Two uprights, 27 mm apart inside, form the body of a 460 g racing quadcopter. One design should serve both sides; 4,000 a year.

From the deck's centre, y rearward, h up:
- feet enter 2.2 mm wide slots in the 4 mm deck, y -35 to -28.5 and 34.5 to 39.5
- 2 mm cross plates enter at h 30 (y -31 to -10.5, -5 to 13) and h 9.4 (y 34.5 to 38.5); an upright one at y 40.5, h 37 to 39.4
- 3 mm camera spacer, pressed in: y -20, h 23.5
- 5 mm canopy pin: y 27.5, h 30
- 2.5 x 1 mm cable tie, looped through the upright: y 3.8, out at h 36 and back at h 27.8
- circuit boards pass through, y -11.5 to 24.5, up to h 14
- the motors' supply wires, 1.9 mm thick, pass before and behind the boards at h 5, out to y -16.5 and 29.5
- propeller tips, radius 63.5, sweep h 21 to 23 about points 57.2 mm out from the inner face at y ±70.7; keep 3 mm

The canopy peaks at h 51.5. Upside-down landings put 90 N on each upright. The last upright is pushed onto all its cross plates at once.

Everything here is a flat profile, so I rout it from 2 mm phenolic laminate, which suits the 2.2 mm deck slots.

An arch 15.5 mm high lets the boards and the motors' wires through and leaves a leg at each end. The feet are 3.8 mm deep, so they never stand proud under the deck, and round reliefs at their roots let the plate seat flat. At the propeller tips' height both ends are drawn in to about 33.6 mm from the centre, which leaves just over 3 mm.

Two horns rise to about 52 and 53 mm, above the canopy, and take the upside-down landing. On a horn some 6 mm wide, 90 N is 90 / (6 x 2) = 7.5 MPa.

The cross plates' slots are 2.2 mm wide, with a 0.4 mm chamfer on one face only. That face leads the last upright onto its tabs; on the other side of the craft the same plate simply has it outward. The spacer's hole is 2.9 mm for a press fit and the pin's is 5.2 mm for sliding. Seven windows save mass; the one with its top edge at h 28.3 also lets the cable tie back through.

The model, in CadQuery:

```python
"""Side plate. Lies flat: x is the craft's y, and y the height above the deck."""

import cadquery as cq

PLATE_T = 2
SLOT_W = PLATE_T + 0.2
LEAD_IN = 0.4  # round the side plate's slots, on one face
RELIEF_R = 1  # at the root of each tab, and the least inside radius of a routed plate
TOP_H = 30
FOOT_TABS = [(-35, -28.5), (34.5, 39.5)]
FOOT_DEPTH = 3.8
EAR_TAB, MID_TAB, BRIDGE_TAB = (-31, -10.5), (-5, 13), (34.5, 38.5)
SIDE_OUTLINE = [(-43, 37, 1.2), (-39, 41.7, 1.5), (-26, 38.3, 12), (-17.3, 40.3, 1.5), (-17.2, 51, 1.2), (-11.3, 52, 1.5), (-6.5, 42.6, 2), (14, 42.6, 25), (26.7, 53.5, 1.2), (32.2, 51, 1.2),
                (30.5, 40.5, 1.5), (43.5, 42.3, 1.2), (48, 39, 0.8), (33.6, 27.6, 8), (33.6, 19.6, 3), (43.5, 13, 3), (43, 0, 0), (31.5, 0, 0), (27, 15.5, 1.5), (-12.5, 15.5, 3), (-16.5, 9.5, 6), (-18, 0, 0),
                (-38, 0, 0), (-47, 7.5, 2), (-48.5, 11.7, 0.8), (-38.3, 13, 1.2), (-32.8, 21.5, 8), (-34.8, 31.2, 1.5)]
SIDE_WINDOWS = [[(-34, 11), (-31, 22), (-28.4, 27.5), (-27.9, 18)], [(-43.5, 8), (-32.5, 10.8), (-33, 2.5)], [(-25.7, 22.3), (-26.5, 28), (-20, 28)], [(-17, 24.5), (-8.5, 27.5), (-5, 17.5)],
                [(-6.5, 28.3), (9, 28.3), (9, 25.5), (2, 25), (-2.5, 20.5)], [(4, 19), (9, 23), (16, 23), (21.5, 18), (12, 19.5)], [(15.5, 26.5), (22.5, 28), (25.5, 18.5)]]
VENT_HOLE = (26, 40.5, 1.5)
CROSS_AT = (27.5, 30)
PIN_HOLE = 5.2
BRIDGE_H = 9.4
BULKHEAD_Y, BULKHEAD_TAB = 40.5, (37, 39.4)  # the tab is given as heights
CAMERA_AT = (-20, 23.5)
BUSH_HOLE = 2.9
TIE_W = 2.5
MAST_Y = 3.8
MAST_LOOP = (28.3, 35.5)


def rounded(points, radius=None):
    """A plate inside the points, each corner rounded by its third number or by radius."""
    wire = cq.Wire.makePolygon([cq.Vector(p[0], p[1], 0) for p in points], close=True)
    for p in points:
        if r := radius or p[2]:
            corner = min(wire.Vertices(), key=lambda v: (v.Center() - cq.Vector(p[0], p[1], 0)).Length)
            wire = wire.fillet2D(r, [corner])
    return cq.Workplane(obj=wire).toPending().extrude(PLATE_T)


def slot(tab):
    """Length and width of the round-ended slot that takes a tab, with 0.15 of play at each end."""
    return tab[1] - tab[0] - 0.6 + SLOT_W, SLOT_W


def middle(span):
    return (span[0] + span[1]) / 2


def tab_slots():
    """Where the cross plates' tabs pass through a side plate."""
    slots = cq.Workplane()
    for tab, height in ((EAR_TAB, TOP_H), (MID_TAB, TOP_H), (BRIDGE_TAB, BRIDGE_H)):
        # the tab bears on the lower edge, and holds the plate down on the deck
        slots = slots.moveTo(middle(tab), height + SLOT_W / 2).slot2D(tab[1] - tab[0] + 0.2 + SLOT_W, SLOT_W)
    slots = slots.moveTo(BULKHEAD_Y + PLATE_T / 2, middle(BULKHEAD_TAB)).slot2D(*slot(BULKHEAD_TAB), angle=90)
    return slots.extrude(PLATE_T)


plate = rounded(SIDE_OUTLINE)
for front, rear in FOOT_TABS:
    plate = (
        plate.pushPoints([(front - RELIEF_R, 0), (rear + RELIEF_R, 0)])
        .circle(RELIEF_R)
        .cutBlind(PLATE_T)
        .union(rounded([(front, 0, 0), (front, -FOOT_DEPTH, 0.5), (rear, -FOOT_DEPTH, 0.5), (rear, 0, 0)]))
    )
for window in SIDE_WINDOWS:
    plate = plate.cut(rounded(window, RELIEF_R))
plate = plate.moveTo(MAST_Y, MAST_LOOP[1] + SLOT_W / 2).slot2D(TIE_W + 0.5 + SLOT_W, SLOT_W).cutBlind(PLATE_T)
for at, d in ((CAMERA_AT, BUSH_HOLE), (CROSS_AT, PIN_HOLE), (VENT_HOLE[:2], VENT_HOLE[2])):
    plate = plate.moveTo(*at).circle(d / 2).cutBlind(PLATE_T)

slots = tab_slots()
plate = (
    plate.cut(slots)
    .faces(">Z")
    .edges()
    .filter(lambda e: any(e.distance(s) < 1e-4 for s in slots.solids().vals()))
    .chamfer(LEAD_IN)
)

result = plate
```
